A sealed hatch on an outdoor robot has to pass round the head of a sloping trough in the deck. Something must carry the hatch's foam seal across that head and hold the hatch down there.

Datum: on the centreline, straight above the rearmost edge of the trough's head; z = 0 is the seal's seat.
- The trough is 3 mm welded aluminium sheet, 100 mm wide outside. It drops away ahead of the datum at 39 degrees, and its end is cut square to that slope. So its rearmost edge is the underside of its floor, 4.7 mm below z = 0, and its sides reach z = 0 only 3.8 mm ahead of the datum.
- Along the trough's sides the seal runs on at 47 to 52 mm from the centreline, so the support must reach both runs.
- One M6 hatch screw comes down 7.5 mm behind the datum, on the centreline, through a 10 mm spacer ring that needs a metal seat. It reaches 11.5 mm below z = 0 and is tightened to about 5 N m.
- It joins the trough for good and is painted with it.
- 40 a year.

The job is a flat seat 104 mm long with one strong thread in it. A plain bar does that, so I saw it from 15 x 15 mm 6061-T6, which welds to the aluminium trough. The trough's slanting end touches the bar only at its lower edge and leaves a V, 3.8 mm wide at the seat, under the seal's side runs. The weld must fill this V watertight across the floor and up both sides, and be dressed flush with the seat, or water gets in beneath the seal.

The length of 104 mm reaches 52 mm to each side, the outer edge of the seal's side runs. The 15 mm width puts the screw, 7.5 mm behind the trough, in the middle of the bar. The 10 mm spacer ring then has 2.5 mm of metal beyond it front and back.

The M6 thread goes right through, so it is 15 mm deep and takes the screw's full 11.5 mm. Folded sheet would be too thin for this thread and would need a nut pressed in after welding. I tap the hole after welding, so heat and spatter can't spoil it.

The model, in CadQuery:

```python
"""Trough ledge. Carries the rear gasket past the head of the trough"""

import cadquery as cq

LEDGE = 15
SLOT_Y = 47

result = (
    cq.Workplane("XY", origin=(-LEDGE / 2, 0, 0))
    .rect(LEDGE, 2 * (SLOT_Y + 5))
    .circle(6 / 2)
    .extrude(-LEDGE)
)
```
